This is the fixed foot of a floor-mounted welding robot. Everything above it turns on a reducer that stands on it. Datum: the waist axis, with the floor at z = 0.
- Pedestal: four M16 on a 335 mm square, and two 12 mm dowels at x = 178, y = ±120.
- Reducer carrier: 176 mm diameter, face at z = 180, twelve M12 threads on a 140 mm circle, opening downwards. It also has an 8 mm drain hole at y = 70, on the left, and an 8 mm hole at x = -70, for a dowel that is pressed into the base.
- Cable sleeve on the axis: 63 mm bore, flange 100 mm, seated at z = 171.
- Connector plate, 206 x 156 mm, upright at x = -320, centred at z = 90. Battery hatch, 92 x 196 mm, level at z = 172, centred at x = -266.
- Cable entry frame, 147 x 58 mm, upright at x = -214, centred at z = 102, with four M5 screws on 130 x 32 mm.
- A 25 mm stop pin stands at x = 194, with 70 mm in the base and its mouth at z = 130.
- The turret turns above z = 190.
- Peak loads: 2,400 N m about the axis, 2,690 N m tilting from the shoulder's drive, and 36 kN sideways on the pin, 61 mm above its mouth.
- IP54; grease must drain from below the reducer.
- 300 a year.

The base has to be stiff, hollow for the cables and heavy where weight does no harm, so it is a cored sand casting in iron. A round body with walls of about 12 mm carries the reducer down to a 396 mm square foot. The shoulder's drive alone puts 2,690 / (2 x 0.335) = 4.0 kN on each anchor on the pulled side.

The carrier sits in a 5 mm deep register, and 22 mm of iron lies under its bolt heads. They go in from below, through the open underside.

The stop pin gets its own column, rising from the foot and merged with the body. It leaves about 22 mm of iron round the socket. Behind, a box carries the connector plate and hatch, and a partition with a cable entry closes it off from the open underside.

Grease falls through an 8 mm hole into a rib and leaves at the left through an M10 x 1 port. Most machined faces have 3 mm of stock; the seats of the anchors and carrier bolts have 2 mm, and the connector face, which is cast with draft, has from 2 mm at the top to 5.5 mm at the floor.

The part in CadQuery (millimetres):

```python
"""Base."""

import math
import cadquery as cq

UP = (0, 0, 1)
DOWN = (0, 0, -1)
LEFT = (0, 1, 0)
BACK = (-1, 0, 0)
TOP = cq.Plane.XY()
END = cq.Plane.YZ()  # end view: sketch x and y are y and z, heights run forward
DRAFT = 1.5
STOCK = 3  # on cast faces that are machined
EDGE_BREAK, EDGE_STRAY = 0.8, 1  # the chamfer where such a face meets the cast skin, and how far it runs on past the skin as drawn


def facing(way, at=(0, 0, 0)):
    """The plane through a point that looks along way."""
    return cq.Plane(origin=at, xDir=(0, 1, 0) if abs(way[0]) > 0.9 else (1, 0, 0), normal=way)


def circle_of(z, pcd, count, start=0):
    """The points of a bolt circle."""
    angles = [math.radians(start + 360 * k / count) for k in range(count)]
    return [(pcd / 2 * math.cos(a), pcd / 2 * math.sin(a), z) for a in angles]


def box_outline(x0, x1, y0, y1, r):
    return [(x1 - r, y0 + r, r), (x1 - r, y1 - r, r), (x0 + r, y1 - r, r), (x0 + r, y0 + r, r)]


def centred_box(x, y, size, r):
    return box_outline(x - size[0] / 2, x + size[0] / 2, y - size[1] / 2, y + size[1] / 2, r)


def arcs_of(outline, inset=0):
    """An outline is a band laid anticlockwise round circles (x, y, r), a hollow where r is negative. Gives each circle's arc: start, middle, end."""
    circles, headings, out = [(x, y, r - inset) for x, y, r in outline], [], []
    for (x0, y0, r0), (x1, y1, r1) in zip(circles, circles[1:] + circles[:1]):
        headings.append(math.atan2(y1 - y0, x1 - x0) - math.asin((r1 - r0) / math.hypot(x1 - x0, y1 - y0)))
    for (x, y, r), come, go in zip(circles, headings[-1:] + headings, headings):
        turn = (go - come) % math.tau if r > 0 else -((come - go) % math.tau)
        out.append([cq.Vector(x + r * math.sin(a), y - r * math.cos(a), 0) for a in (come, come + turn / 2, go)])
    return out


def outline_wire(outline, inset=0):
    arcs = arcs_of(outline, inset)
    edges = []
    for a, b in zip(arcs, arcs[1:] + arcs[:1]):
        edges += [cq.Edge.makeThreePointArc(*a), cq.Edge.makeLine(a[2], b[0])]
    return cq.Wire.assembleEdges(edges)


def drawn_in(outline, height, draft=DRAFT):
    """The outline of a drafted body, so far from its root."""
    return [(x, y, r - abs(height) * math.tan(math.radians(draft))) for x, y, r in outline]


def both_sides(half):
    """An outline that is symmetric about x, from its half on the side of +y."""
    return half + [(x, -y, r) for x, y, r in half[::-1] if y]


def drafted(outline, plane, start, end, edge=0, inset=0, draft=DRAFT):
    """The outline drawn from height start to end with draft, its far edge rounded."""
    taper = abs(end - start) * math.tan(math.radians(draft))
    near = outline_wire(outline, inset).moved(cq.Location(cq.Vector(0, 0, start)))
    far = outline_wire(outline, inset + taper).moved(cq.Location(cq.Vector(0, 0, end)))
    body = cq.Workplane(obj=cq.Solid.makeLoft([near, far], True))
    if edge:
        body = body.faces(">Z" if end > start else "<Z").edges().fillet(edge)
    return body.val().moved(cq.Location(plane))


def turned(profile):
    """A profile of (diameter, height) or (diameter, height, fillet) revolved about z."""
    points = [cq.Vector(p[0] / 2, 0, p[1]) for p in profile]
    face = cq.Face.makeFromWires(cq.Wire.makePolygon(points, close=True))
    for d, h, r in (p for p in profile if len(p) == 3):
        corner = cq.Vector(d / 2, 0, h)
        face = face.fillet2D(r, [min(face.Vertices(), key=lambda v: (v.Center() - corner).Length)])
    return cq.Solid.revolve(face, 360, cq.Vector(0, 0, 0), cq.Vector(0, 0, 1))


def rod(d, start, end, way=UP, at=(0, 0, 0)):
    cylinder = cq.Solid.makeCylinder(d / 2, end - start, cq.Vector(0, 0, start), cq.Vector(0, 0, 1))
    return cylinder.moved(cq.Location(facing(way, at)))


def blended(body, other, r):
    """Two bodies joined, with a fillet where they meet."""
    drawn = cq.Compound.makeCompound([*body.edges().vals(), *other.Edges()])
    joined = body.union(other)
    meeting = [
        e
        for e in joined.edges().vals()
        if max(cq.Vertex.makeVertex(*p.toTuple()).distance(drawn) for p in e.positions([0.3, 0.6])) > 1e-3
    ]
    return joined.newObject(meeting).fillet(r)


PITCH = {4: 0.7, 5: 0.8}
CLEARANCE = {12: 13.5, 16: 18}
DRILL_POINT = 0.18  # height of a 140 degree point, in diameters
REAM_UNDER = 0.2
ZERO, NOTCH_DEPTH = 5, 3  # each axis has two holes or notches that line up at its zero, where a 5 mm gauge pin or key goes into both


def drilled(way, points, d, depth, wider=None):
    """Drilled holes; wider: the diameter and depth of a wider mouth."""
    mouth = [(d, -wider[1]), (wider[0], -wider[1]), (wider[0], 0)] if wider else [(d, 0)]
    hole = turned([(0, 0), (0, -depth - DRILL_POINT * d), (d, -depth), *mouth])
    return cq.Compound.makeCompound([hole.moved(cq.Location(facing(way, p))) for p in points])


def reamed(way, points, d, depth, past=1.5):  # past: how far the drilling goes on beyond the reamer
    return drilled(way, points, d - REAM_UNDER, depth + past, (d, depth))


def tapped(way, points, m, depth, pitch=None, hole=None):  # hole: the depth of a drilling that goes on past the thread
    pitch = pitch or PITCH[m]
    return drilled(way, points, m - pitch, hole or depth + 2.5 * pitch, (m, depth))


def spotted(way, points, d, high):
    """A flat seat for a head, at the points."""
    return cq.Compound.makeCompound([rod(d, 0, high, way, p) for p in points])


def broken(outline, view):
    """The outer edge of a face, chamfered all round."""
    deep = EDGE_BREAK + EDGE_STRAY
    band = drafted(outline, view, deep, -deep / 4, 0, -EDGE_STRAY, 0)
    return band.cut(drafted(outline, view, 1.1 * deep, -deep / 2, 0, EDGE_BREAK - 1.1 * deep, 45))


J1_OUT_D, J1_OUT_PCD, J1_OUT_COUNT = 176, 140, 12
J1_DOWEL_D, J1_DOWEL_R, J1_DOWEL_L = 8, 70, 20
J1_DRAIN_IN = 70
DRAIN_D = 8
PLUG_M = 10  # M10 x 1, for a port to ISO 9974; DIN 906 where the plug must lie flush
J1_PIN_D, J1_PIN_SOCKET = 25, 70

FOOT, FOOT_H, ANCHOR_PITCH = 396, 24, 335
BASE_D, BASE_TOP, BASE_WALL = 344, 185, 11
J1_Z = 180  # the carrier of the J1 reducer stands here
J1_BOLT_Z = J1_Z - 22
BOX_X, BOX_W, BOX_TOP = -320, 216, 172  # connector housing
PANEL_Z = 90
PANEL_SIZE = (206, 156)
HATCH_X = -266
HATCH_SIZE = (92, 196)
PARTITION_X, PARTITION_T, ENTRY_Z = -214, 14, 102  # the wall that closes the connector housing
BASE_EARTH = (PARTITION_X, 14, ENTRY_Z - 48)  # the earth screw on it
ENTRY_SIZE = (147, 58)
ENTRY_CUTOUT = (112, 46)
ENTRY_HOLES = (130, 32)
J1_STOP_R, J1_BOSS_R = 194, 35  # the stop pin stands in front, on a column that rises from the foot
J1_STOP = (J1_STOP_R, 0, 130)
J1_BOSS = [(J1_STOP_R, 0, J1_BOSS_R), (150, 50, 10), (150, -50, 10)]
J1_DRAIN_Z, J1_DRAIN_R = 167, 170  # the grease of J1 leaves below its reducer, through a rib to the left
SLEEVE_BORE = 63
SLEEVE_FLANGE = 100
SLEEVE_Z = 171
SLEEVE_CORE = SLEEVE_BORE - 2 * STOCK
ANCHORS = [(x * ANCHOR_PITCH / 2, y * ANCHOR_PITCH / 2, FOOT_H - 2) for x in (1, -1) for y in (1, -1)]
PANEL_BOLTS = [(BOX_X, y * (PANEL_SIZE[0] / 2 - 8), PANEL_Z + z * (PANEL_SIZE[1] / 2 - 8)) for y in (1, 0, -1) for z in (1, 0, -1) if y or z]
HATCH_BOLTS = [(HATCH_X + x * (HATCH_SIZE[0] / 2 - 7), y * (HATCH_SIZE[1] / 2 - 7), BOX_TOP) for x in (1, -1) for y in (1, 0, -1)]
ENTRY_BOLTS = [(PARTITION_X, i * ENTRY_HOLES[0] / 2, ENTRY_Z + j * ENTRY_HOLES[1] / 2) for i in (1, -1) for j in (1, -1)]
ENTRY_RIM = centred_box(0, ENTRY_Z, (ENTRY_SIZE[0] - 2, ENTRY_SIZE[1]), 9)
PANEL_OPENING = (PANEL_SIZE[0] - 32, PANEL_SIZE[1] - 32)
HATCH_OPENING = (HATCH_SIZE[0] - 28, HATCH_SIZE[1] - 28)
BOX_HALF, BOX_DRAFT, BOX_CORNER = BOX_W / 2 + 4, 1.1, 2
HATCH_HALF = BOX_HALF - (BOX_TOP + STOCK) * math.tan(math.radians(BOX_DRAFT))
FOOT_EDGE = drawn_in(
    both_sides([
        (J1_STOP_R, 0, J1_BOSS_R + 2.5),
        (FOOT / 2 + 3, J1_BOSS_R + 7, -3),
        (FOOT / 2 - 30, FOOT / 2 - 30, 30),
        (30 - FOOT / 2, FOOT / 2 - 30, 30),
        (-FOOT / 2 - 8, BOX_HALF + 8, -8),
        (BOX_X + BOX_CORNER, BOX_HALF - BOX_CORNER, BOX_CORNER),
    ]),
    STOCK,
)
PANEL_EDGE = [
    (k * (half - EDGE_BREAK - BOX_CORNER), z, BOX_CORNER)
    for k in (1, -1)
    for half, z in [(BOX_HALF, -BOX_CORNER), (HATCH_HALF, BOX_TOP - BOX_CORNER)][::k]
]


def base_skin():
    skin = cq.Workplane(obj=drafted(centred_box(0, 0, (FOOT, FOOT), 30), TOP, -STOCK, FOOT_H, 4))
    skin = skin.union(turned([
        (0, 0),
        (BASE_D + 30, 0),
        (BASE_D + 30, FOOT_H),
        (BASE_D + 6, FOOT_H + 12, 8),
        (BASE_D - 8, BASE_TOP + STOCK, 10),
        (0, BASE_TOP + STOCK),
    ]))
    housing = drafted(box_outline(BOX_X - 5.5, -100, -BOX_HALF, BOX_HALF, 7), TOP, -STOCK, BOX_TOP + STOCK, 3, draft=BOX_DRAFT)
    skin = blended(skin, housing, 8)
    column = drafted([(x, y, r + 2.5) for x, y, r in J1_BOSS], TOP, -STOCK, J1_STOP[2], 3, draft=1.1)
    return blended(skin, column, 3)


def base_room():
    inside = BASE_D - 2 * BASE_WALL
    room = cq.Workplane(obj=turned([
        (0, -STOCK),
        (inside + 6, -STOCK),
        (inside - 8, BASE_TOP - 16, 12),
        (J1_OUT_D + 50, BASE_TOP - 16, 8),
        (J1_OUT_D + 10, J1_BOLT_Z - 2, 8),
        (SLEEVE_CORE, J1_BOLT_Z - 2),
        (SLEEVE_CORE, BASE_TOP + STOCK),
        (0, BASE_TOP + STOCK),
    ]))
    room = (
        room.union(drafted(centred_box(0, PANEL_Z, PANEL_OPENING, 12), END, BOX_X - 10, -120, draft=0))
        .union(drafted(centred_box(HATCH_X, 0, HATCH_OPENING, 10), TOP, PANEL_Z, BOX_TOP + STOCK, draft=0))
        .union(drafted(box_outline(BOX_X + 18, -120, -BOX_W / 2 + BASE_WALL, BOX_W / 2 - BASE_WALL, 10), TOP, BASE_WALL + 1, BOX_TOP - 16, 8))
    )
    # partition
    wall = cq.Workplane(origin=(PARTITION_X + 2, 0, 0)).box(PARTITION_T - 2, BOX_W, 2 * ENTRY_Z, centered=(False, True, False))
    around_wall = cq.selectors.BoxSelector(
        (PARTITION_X + 1, -BOX_W / 2, 0), (PARTITION_X + PARTITION_T + 1, BOX_W / 2, 2 * ENTRY_Z), boundingbox=True
    )
    room = room.cut(wall).edges(around_wall).fillet(3)
    # pads of the cable entry and of the earth screw
    around_pads = cq.selectors.BoxSelector((PARTITION_X + 1, -80, 40), (PARTITION_X + 3, 80, 140), boundingbox=True)
    room = (
        room.cut(drafted(ENTRY_RIM, END, PARTITION_X + 4, PARTITION_X - STOCK, draft=0))
        .cut(rod(16, -4, STOCK, BACK, BASE_EARTH))
        .edges(around_pads)
        .fillet(2)
    )
    room = room.cut(drafted(box_outline(-12, 12, J1_OUT_D / 2, BASE_D / 2, 4), TOP, BASE_TOP, J1_DRAIN_Z - 10, 3))  # rib of the grease way
    return room.union(drafted(centred_box(0, ENTRY_Z, ENTRY_CUTOUT, 4), END, PARTITION_X - STOCK, PARTITION_X + PARTITION_T, draft=0))


base = base_skin().cut(base_room())

# Mounting face
base = base.cut(cq.Workplane(origin=(BOX_X - 12, 0, -STOCK - 2)).box(570, FOOT + 4, STOCK + 2, centered=(False, True, False)))
base = base.cut(broken(FOOT_EDGE, TOP))

# Seats of the carrier bolts
base = base.cut(spotted(DOWN, circle_of(J1_BOLT_Z, J1_OUT_PCD, J1_OUT_COUNT, 180 / J1_OUT_COUNT), 22, STOCK + 2))

# Top
base = base.cut(cq.Workplane(origin=(0, 0, BASE_TOP)).box(BASE_D, BASE_D, STOCK + 2, centered=(True, True, False)))

# Hatch face, and its left and right edges
hatch_end = HATCH_X + HATCH_SIZE[0] / 2
base = base.cut(
    cq.Workplane(origin=(BOX_X - 8, 0, BOX_TOP)).box(hatch_end + 3 - (BOX_X - 8), BOX_W + 12, STOCK + 2, centered=(False, True, False))
)
for k in (1, -1):
    edge = [(x, k * (HATCH_HALF + EDGE_STRAY), EDGE_BREAK + EDGE_STRAY) for x in (BOX_X - 4, hatch_end - 1)]
    base = base.cut(drafted(edge, cq.Plane.XY((0, 0, BOX_TOP)), 0, -0.9 * (EDGE_BREAK + EDGE_STRAY), draft=45))

# Register of the J1 carrier, seat of the sleeve and way of the cables
base = base.cut(turned([
    (0, J1_BOLT_Z - 3),
    (SLEEVE_BORE, J1_BOLT_Z - 3),
    (SLEEVE_BORE, SLEEVE_Z),
    (SLEEVE_FLANGE, SLEEVE_Z),
    (SLEEVE_FLANGE, J1_Z - 0.8),
    (SLEEVE_FLANGE + 1.6, J1_Z),
    (J1_OUT_D, J1_Z),
    (J1_OUT_D, BASE_TOP - 0.8),
    (J1_OUT_D + 1.6, BASE_TOP),
    (0, BASE_TOP),
]))

# Carrier bolts and sleeve screws
base = base.cut(drilled(UP, circle_of(J1_Z, J1_OUT_PCD, J1_OUT_COUNT, 180 / J1_OUT_COUNT), CLEARANCE[12], J1_Z - J1_BOLT_Z + 1))
base = base.cut(tapped(UP, circle_of(SLEEVE_Z, 86, 4, 45), 4, 10))

# Anchors M16 and floor dowels
base = base.cut(spotted(UP, ANCHORS, 36, 4))
base = base.cut(drilled(UP, ANCHORS, CLEARANCE[16], FOOT_H - 1.5))
base = base.cut(reamed(DOWN, [(FOOT / 2 - 20, y * 120, 0) for y in (1, -1)], 12, FOOT_H + 2))

# Socket of the J1 stop pin
base = base.cut(reamed(UP, [J1_STOP], J1_PIN_D, J1_PIN_SOCKET))

# Dowel of the J1 carrier
base = base.cut(reamed(UP, [(-J1_DOWEL_R, 0, J1_Z)], J1_DOWEL_D, J1_DOWEL_L / 2))

# Grease way
base = base.cut(drilled(UP, [(0, J1_DRAIN_IN, J1_Z)], DRAIN_D, J1_Z - J1_DRAIN_Z))

# Zero of J1
base = base.cut(
    cq.Workplane(origin=(0, 9 - BASE_D / 2, BASE_TOP - NOTCH_DEPTH)).slot2D(18 + ZERO, ZERO, 90).extrude(NOTCH_DEPTH + 1)
)

# Hatch screws
base = base.cut(tapped(UP, HATCH_BOLTS, 5, 10))

# Connector face
base = base.cut(
    cq.Workplane(origin=(BOX_X - 2 * STOCK - 2, 0, -2)).box(2 * STOCK + 2, BOX_W + 8, 2 * PANEL_Z + 4, centered=(False, True, False))
)
base = base.cut(broken(PANEL_EDGE, cq.Plane.YZ((BOX_X, 0, 0))))
base = base.cut(tapped(BACK, PANEL_BOLTS, 5, 8))

# Face of the cable entry, seat of the earth lug, and their screws
base = base.cut(
    cq.Workplane(origin=(PARTITION_X - STOCK - 0.5, 0, ENTRY_Z)).box(STOCK + 0.5, ENTRY_SIZE[0] + 2, ENTRY_SIZE[1] + 4, centered=(False, True, True))
)
base = base.cut(spotted(BACK, [BASE_EARTH], 20, STOCK + 1))
base = base.cut(tapped(BACK, [*ENTRY_BOLTS, BASE_EARTH], 5, 9))

# Grease outlet of J1
base = base.cut(tapped(LEFT, [(0, J1_DRAIN_R, J1_DRAIN_Z)], PLUG_M, 11, 1, J1_DRAIN_R - J1_DRAIN_IN + DRAIN_D / 2 + 1))

result = base
```
